Needed: the lid over a servo motor's encoder and inner plugs, 3,000 a year. Dimensions run from the shaft axis and the housing's end face (z = 0, outward positive).

- Housing outline, right half, mirrored about x = 0: (45.7, 74), (46.5, 55.5), (65, 34), (71.3, 32), (71.3, -33.5), (68, -39.5), (50.5, -55.5), (34, -62.5), (33, -69.5). This is its size at its joint, 43 mm further in; its sides have draft, and at the end face they lie 1.16 mm inside these lines. Connectors stand on its top, which is milled to y = 74 all along; stay below it.
- Six M4 screws at (±63.5, ±25), (0, 67.5), (0, -62).
- Sponge gasket, 2 mm thick when free, to be squeezed by about a third and no more.
- Encoder: 51 mm across, to z = 18. Its leads leave upward, 14 mm high, and come down by y = 42. The head of an M4 earth screw at (48, 15) reaches z = 0.3.
- The lid must be earthed through the housing.
- It may reach z = 60. Temperature about 115 °C.

The lid is thin, even in wall and wanted in thousands, so it is pressure die cast in A380, with its screw holes cast in.

A flat lid would need the whole housing to be 18 mm deeper. A dome 102 mm across covers just the encoder and its leads. Its wall is 2.6 mm, its sides lean 15° so that it leaves the die easily, and it clears the encoder by 1.75 mm. The flat part is 3 mm thick and clears the earth screw by 1.05 mm. It lies about 0.5 mm inside the housing's outline at the end face, so small casting errors do not overhang.

Screws alone would crush the sponge unevenly. Each hole therefore has a stand-off 1.35 mm high, which stops the lid on metal with the gasket squeezed by 32%. The lid is painted, but the stand-offs are masked. Their bare faces earth it.

CAD program (build123d, mm):

```python
"""Rear cover. The stand-offs stop the cover on the gasket; they stay bare, and earth it.

z = 0 is the cover's underside, 1.35 mm outside the housing's end face.
"""

from math import cos, radians, tan
from build123d import *

CORE_DRAFT = 3
CLEAR = {3: 3.4, 4: 4.5, 5: 5.5, 6: 6.6}
WING_X = 71.3
REAR_HALF = [(45.7, 75.2), (46.5, 55.5), (65, 34), (WING_X, 32), (WING_X, -33.5), (68, -39.5), (50.5, -55.5), (34, -62.5), (33, -69.5)]
COVER_SCREWS = [(63.5, 25), (0, 67.5), (-63.5, 25), (-63.5, -25), (0, -62), (63.5, -25)]
STAND_OFF_D = 7.2
GASKET_T = 1.35
COVER_T, COVER_INSET, DOME_D, DOME_H, DOME_WALL, DOME_SLOPE = 3, 1.7, 102, 18, 2.6, 15
UP = (Align.CENTER, Align.CENTER, Align.MIN)


def rounded(corners):
    """A polygon from (x, y) or (x, y, corner radius)."""
    clockwise = sum(a[0] * b[1] - a[1] * b[0] for a, b in zip(corners, corners[1:] + corners[:1])) < 0
    face = Face(Wire.make_polygon([c[:2] for c in corners[::-1 if clockwise else 1]]))
    for radius in sorted({c[2] for c in corners if len(c) > 2}):
        vertices = face.vertices()
        face = face.fillet_2d(radius, [vertices.sort_by_distance((*c[:2], 0))[0] for c in corners if c[2:] == (radius,)])
    return face


def section(points):
    """A half section from (radius, z), to be revolved about z."""
    return Plane.XZ * rounded(points)


def rear_sketch(inset=0.0, radius=2.0, raised=0.0):
    """The rear housing's outline at its joint, with 1.2 mm still to be milled off the top, drawn in by inset; raised adds to the top."""
    half = [(REAR_HALF[0][0], REAR_HALF[0][1] + raised), *REAR_HALF[1:]]
    face = rounded(half + [(-x, y) for x, y in reversed(half)])
    if inset:
        face = Face(face.outer_wire().offset_2d(-inset, kind=Kind.INTERSECTION))
    return rounded([(v.X, v.Y, radius) for v in (e.position_at(0) for e in face.outer_wire().order_edges())])


dome, top, lean = DOME_D / 2, COVER_T + DOME_H, DOME_H * tan(radians(DOME_SLOPE))
inside = dome - DOME_WALL / cos(radians(DOME_SLOPE))
with BuildPart() as cover:
    extrude(rear_sketch(COVER_INSET, 2.5), COVER_T, taper=CORE_DRAFT)
    fillet(cover.edges().group_by(Axis.Z)[-1], 1)
    revolve(section([(0, 0), (dome + 3, 0), (dome + 3, COVER_T), (dome, COVER_T, 2), (dome - lean, top, 5), (0, top)]), Axis.Z)
    revolve(section([(0, 0), (inside + lean * COVER_T / DOME_H, 0), (inside - lean * (1 - DOME_WALL / DOME_H), top - DOME_WALL, 5 - DOME_WALL), (0, top - DOME_WALL)]),
            Axis.Z, mode=Mode.SUBTRACT)
    with Locations([(x, y, -GASKET_T) for x, y in COVER_SCREWS]):
        Cone(STAND_OFF_D / 2 - 0.1, STAND_OFF_D / 2, GASKET_T, align=UP)
        Cone(CLEAR[4] / 2, CLEAR[4] / 2 + 0.3, COVER_T + GASKET_T, align=UP, mode=Mode.SUBTRACT)

result = cover.part
```
